A cassette tray slides leftward along a sheet-steel trough, and needs a front edge that keeps it straight under a filling chute. Measured from the trough's back wall, which is straight up to 11 mm above the floor, the tray is 32.4 mm wide at its foot, with sides that lean out by 0.5° each, a 1 mm chamfer along its sole and notches 5 mm wide and 4 mm high in both sides, every 8.6 mm, may have 0.6 mm of play in all, and is pressed toward the front with 2.5 N; the trough's front wall is 68.2 mm away. Measured from the trough's left end, the edge starts at 13.5 mm and must end at 244.2 mm, where its end face also locates a parked spare tray; arriving trays can be a few millimetres too far forward. The trough is painted, sees plastic dust, and 300 are needed a year.

The tray needs a long, low edge and no wall, so this is a flat strip of 2 mm DC01, laser-cut and spot welded to the trough's floor, then powder coated with it. The tray's chamfer is 1 mm high, so a 2 mm strip meets about 1 mm of its upright side, on the 3.6 mm lands between the notches; a 1 mm sheet would only touch the chamfer.

The guiding edge stands 33.0 mm from the back wall: 32.4 for the tray's foot and 0.6 of play. The tray's leaning sides take 0.1 of that, most of it at the top of the wall's straight part, and leave 0.5. Over the last 30 mm at the right it falls back by 5 mm, with a soft corner, and leads in a tray that arrives too far forward. The strip is 230.7 mm long, from the given start to the spare tray's place, where its square end does the locating. It is 32.7 mm wide, which leaves ample flat area for the welds and 2.5 mm to the front wall.

CAD program (CadQuery, mm):

```python
"""Lane guide. Spot welded on the trough's floor; the spare tray waits between its right end and a second strip at the trough's right end

The origin lies on the floor, at the trough's left end and in line with the strip's front edge; the trough's back wall is at y = 65.7 from there.
"""

import cadquery as cq

skin = 1.5
bracket_t = 2
lane_guide_ys, lane_flare = (42, 74.7), (30, 5)  # the trough's back wall stands at y = 107.7 here, which leaves the tray, with its leaning sides, 0.5 of play; the flare's length and depth
side_t = 12
side_in = skin + side_t
tray_l = 218.4
spare_tray, bay_play = (354, 57), 0.6


def both(size, middle=0):
    return middle - size / 2, middle + size / 2


spare_bay = both(tray_l + 2 * bay_play, spare_tray[0])

(front, back), left, right = lane_guide_ys, side_in, spare_bay[0]
guide = (
    cq.Workplane("XY")
    .polyline([(left, front), (right, front), (right, back - lane_flare[1]), (right - lane_flare[0], back), (left, back)])
    .close()
    .extrude(bracket_t)
    .edges("|Z and (<X or >X)")
    .fillet(2)
    .edges(cq.selectors.NearestToPointSelector((right - lane_flare[0], back, bracket_t / 2)))
    .fillet(20)
    .translate((0, -front, 0))
)

result = guide
```
